- Soft outer form of a giant wasp's front leg, on a finished steel core.
- Datum: the hip's vertical axis at ground level; reach outward and height, in mm.
- The core is a 32 mm tube from the hip down to (0, 430), up to the knee at (612, 868), and down the shin to about (809, 431). From there a 20 mm tube goes on through (838, 367) and (997, 134) and ends just short of (1255, 102). These points are corners of the middle line: the 32 mm tube is bent to a radius of 56 mm, so that it turns at a height of 483 under the hip, and the 20 mm tube to 40 mm.
- A steel flange lies at the hip, its underside at 556. Under it the heads of two M10 screws, 16 mm across, sit 42 mm to each side of the axis and are reached from below.
- The leg enters the body's belly through a hole 82 mm across, with a lobe of 16 mm radius round each screw.
- A child of 400 N may sit on the knee; feet will kick the toe. The steel carries the load.
- Outdoors; 40 a year.

Children will sit on and fall against this leg, so everything outside the steel is foam, coated with silicone. It is moulded on the welded core, which locks it in place round the bends without fasteners.

At the hip the radius is 33 mm. The screw heads begin 34 mm from the axis, so they stay free for a key, and the leg's upright part passes the 82 mm hole with 8 mm all round. At the hole's lower rim the leg already bends outward, and on that side its foam touches the belly's; both are soft and stand still. The radius leaves 17 mm of foam over the tube.

From there the form follows a wasp's leg. The thigh swells to 126 mm deep and 94 mm wide, and shin and shank are club shaped. The foot has three beads of 40 to 48 mm diameter, which still cover the 20 mm tube by at least 10 mm at their widest.

Two spurs at the knee, two under the shin and the claws are solid foam. They give way when someone brushes against them.

CAD program (build123d, mm):

```python
"""Fore leg. x is the reach outward and y the height, from the hip's axis at ground level."""

from functools import cache
from math import acos, atan2, cos, degrees, hypot, radians, sin, tan
from build123d import *

X, Y, Z = Vector(1, 0, 0), Vector(0, 1, 0), Vector(0, 0, 1)
SIDES = (1, -1)  # left, right


def polar(radius, angle):
    return Vector(radius * cos(radians(angle)), radius * sin(radians(angle)))


def bearing_of(v):
    return degrees(atan2(v.Y, v.X))


def frame(origin, x=X, z=Z):
    return Plane(origin, x_dir=x, z_dir=z).location


LEGS = {
    "fore": (200, -47, [(0, 430), (612, 868), (838, 367), (997, 134), (1255, 102)]),
    "mid": (320, 3, [(0, 410), (417, 810), (826, 348), (1012, 155), (1215, 98)]),
    "hind": (440, 42, [(0, 400), (540, 904), (990, 320), (1128, 92), (1312, 22)]),
}
HIP_R = 56
COXA_TOP = 556
THIGH = [(0, 33, 33), (0.2, 33, 33), (0.35, 45, 38), (0.53, 61, 46), (0.69, 63, 47), (0.84, 53, 43), (0.945, 41, 38), (0.982, 29, 28), (1, 8, 8)]
SHIN = [(0, 30, 30), (0.2, 37, 34), (0.5, 45, 41), (0.78, 55, 49), (0.92, 54, 48), (0.98, 42, 38), (1, 27, 27)]
SHANK = [(0, 22, 22), (0.18, 28, 26), (0.48, 39, 33), (0.74, 45, 37), (0.91, 37, 32), (1, 19, 19)]
KNEE_CAP, ANKLE_R = 40, 24
TOE_BEADS, TOE_NECKS, TOE_TIP = (24, 22, 20), (19, 17, 16, 12), 30
SPUR_D, SPUR_L, SPUR_SPLAY = 30, 110, 48
CLAW_D, CLAW_L, CLAW_SPLAY = 20, 68, 42
TIP_D = 6
THIN = 5
LIGHT = 8
CORE_D = 32
CORE_PILOT = 4
CORE_SHORT = 70
FLANGE_HUB = 24
FLANGE_EAR = 11.5
LEG_SCREWS_APART = 84
CORE_TOP = COXA_TOP + LIGHT + CORE_PILOT  # the core's end stands above the leg's flange, and centres the leg in the body's
FOOT_D = 20
FOOT_R = 40


def blend(keys, rows, key):
    """The row at key, on curves that pass through the given rows and never overshoot them."""
    rates = [[(v - u) / (kb - ka) for u, v in zip(a, b)] for a, b, ka, kb in zip(rows, rows[1:], keys, keys[1:])]
    slopes = [rates[0], *([2 * p * q / (p + q) if p * q > 0 else 0 for p, q in zip(a, b)] for a, b in zip(rates, rates[1:])), rates[-1]]
    k = max(i for i in range(len(rates)) if i == 0 or keys[i] <= key)
    h = keys[k + 1] - keys[k]
    t = (key - keys[k]) / h
    return [(1 + 2 * t) * (1 - t) ** 2 * a + t * (1 - t) ** 2 * h * p + t * t * (3 - 2 * t) * b + t * t * (t - 1) * h * q for a, b, p, q in zip(rows[k], rows[k + 1], slopes[k], slopes[k + 1])]


def even(rows, count):
    """Rows at even steps along the surface: a loft through uneven sections bulges."""
    run = [0]
    for a, b in zip(rows, rows[1:]):
        run.append(run[-1] + hypot(b[0] - a[0], max(abs(v - u) for u, v in zip(a[1:4], b[1:4]))))
    return [blend(run, rows, run[-1] * k / (count - 1)) for k in range(count)]


def closed_curve(points):
    return Wire([Edge.make_spline(points, periodic=True, parameters=list(range(len(points) + 1)))])


def oval(plane, half_x, half_y):
    return closed_curve([plane.from_local_coords((half_x * way.X, half_y * way.Y)) for way in (polar(1, 30 * k) for k in range(12))])


def ball(centre, radius, pole=Y, seam=-X):
    return Solid.make_sphere(radius).moved(frame(centre, seam, pole))


def thorn(root, way, length, d):
    """A spur or claw: a cone that swells a little."""
    with BuildPart() as part:
        with BuildSketch(Plane.XZ):
            with BuildLine():
                Spline((d / 2, 0), (0.4 * d, 0.4 * length), (0.28 * d, 0.7 * length), (TIP_D / 2, length))
                Polyline((d / 2, 0), (0, 0), (0, length), (TIP_D / 2, length))
            make_face()
        revolve(axis=Axis.Z)
    return part.part.moved(Plane(root, z_dir=way).location)


def rounded_path(points, radius):
    """Straights between points, with one bend radius."""
    points, edges = [Vector(p) for p in points], []
    at = points[0]
    for a, b, c in zip(points, points[1:], points[2:]):
        into, out = (b - a).normalized(), (c - b).normalized()
        back = radius * tan(radians(into.get_angle(out) / 2))
        edges += [Edge.make_line(at, b - into * back), Edge.make_tangent_arc(b - into * back, into, at := b + out * back)]
    return Wire([*edges, Edge.make_line(at, points[-1])])


def rod(path, d, wall=0, across=None):
    """Rod or tube along a path."""
    with BuildPart() as part:
        with BuildSketch(Plane(path @ 0, x_dir=across, z_dir=path % 0)) as section:
            Circle(d / 2)
            if wall:
                Circle(d / 2 - wall, mode=Mode.SUBTRACT)
        sweep(section.sketch, path)
    return part.part


def leg_points(leg):
    """Hip, knee, shin end, heel and toe in the leg's own plane."""
    return [Vector(p) for p in LEGS[leg][2]]


def limb(path, rows, count):
    """One section of a leg: oval slices along a path. Rows: share of its length, half depth, half width."""
    sections = []
    for along, deep, wide in even([(share * path.length, deep, wide) for share, deep, wide in rows], count):
        at = min(along / path.length, 1)
        sections.append(oval(Plane(path @ at, x_dir=Z, z_dir=path % at), wide, deep))
    return Solid.make_loft(sections)


def toe_form(length):
    """Beads along x, closed by the middle claw."""
    step = length / len(TOE_BEADS)
    with BuildPart() as toe:
        with BuildSketch(Plane.XZ):
            with BuildLine():
                for k, (neck, bead) in enumerate(zip(TOE_NECKS, TOE_BEADS)):
                    Spline((k * step, neck), ((k + 0.25) * step, bead - 1), ((k + 0.7) * step, bead), ((k + 1) * step, TOE_NECKS[k + 1]))
                Polyline((0, TOE_NECKS[0]), (0, 0), (length + TOE_TIP, 0), (length + TOE_TIP, TIP_D / 2), (length, TOE_NECKS[-1]))
            make_face()
        revolve(axis=Axis.X)
    return toe.part


@cache
def leg_form(leg):
    hip, knee, shin_end, heel, toe = leg_points(leg)
    shin, shank, foot = ((b - a).normalized() for a, b in ((knee, shin_end), (shin_end, heel), (heel, toe)))
    parts = [
        limb(rounded_path([(0, COXA_TOP), hip, knee + (knee - hip).normalized() * KNEE_CAP], HIP_R), THIGH, 36),
        limb(Edge.make_line(knee, shin_end + shin * 8), SHIN, 20),
        limb(Edge.make_line(shin_end - shank * 22, heel), SHANK, 14),
        ball(heel, ANKLE_R, Z, -Y),
        toe_form((toe - heel).length).moved(frame(heel, foot)),
    ]
    thorns = [(knee + shin * 40, shin, SPUR_D, SPUR_L, SPUR_SPLAY), (shin_end + shank * 12, shank, SPUR_D, SPUR_L, SPUR_SPLAY), (toe - foot * 26, foot, CLAW_D, CLAW_L, CLAW_SPLAY)]
    for root, way, d, length, splay in thorns:
        parts += [thorn(root + Z * side * d / 3.5, way * cos(radians(splay)) + Z * side * sin(radians(splay)), length, d) for side in (1, -1)]
    with BuildPart() as form:
        for part in parts:
            add(part)
    return form.part


def lever_outline(hub, *arms):
    """A hub at the origin, with tapering arms: (end, radius there)."""
    with BuildSketch() as sketch:
        for end, nose in arms:
            way, lean = bearing_of(end), degrees(acos((hub - nose) / end.length))
            with BuildLine():
                a, b = polar(hub, way + lean), polar(hub, way - lean)
                c, d = end + polar(nose, way + lean), end + polar(nose, way - lean)
                ThreePointArc(a, polar(-hub, way), b)
                Line(b, d)
                ThreePointArc(d, end + polar(nose, way), c)
                Line(c, a)
            make_face()
    return sketch.sketch


def leg_screws():
    """Across the leg, which points to +x."""
    return [Y * side * LEG_SCREWS_APART / 2 for side in SIDES]


def core_end(leg):
    """Where the tube ends in the shin, and its direction there."""
    _, knee, shin_end, _, _ = leg_points(leg)
    way = (shin_end - knee).normalized()
    return shin_end - way * CORE_SHORT, way


def foot_tube_path(leg):
    _, _, shin_end, heel, toe = leg_points(leg)
    return rounded_path([core_end(leg)[0], shin_end, heel, toe - (toe - heel).normalized() * 20], FOOT_R)


def leg_insert(leg):
    """The room that the welded core takes in the mould."""
    end, way = core_end(leg)
    tube = rounded_path([(0, CORE_TOP), *leg_points(leg)[:2], end + way * THIN], HIP_R)
    flange = extrude(lever_outline(FLANGE_HUB, *((at, FLANGE_EAR) for at in leg_screws())), LIGHT, dir=Z)
    return rod(tube, CORE_D) + rod(foot_tube_path(leg), FOOT_D) + flange.moved(frame(Y * COXA_TOP, X, Y))


leg = "fore"

form, core = leg_form(leg), leg_insert(leg)
with BuildPart() as skin:
    add(form)
    add(core, mode=Mode.SUBTRACT)

result = skin.part
```
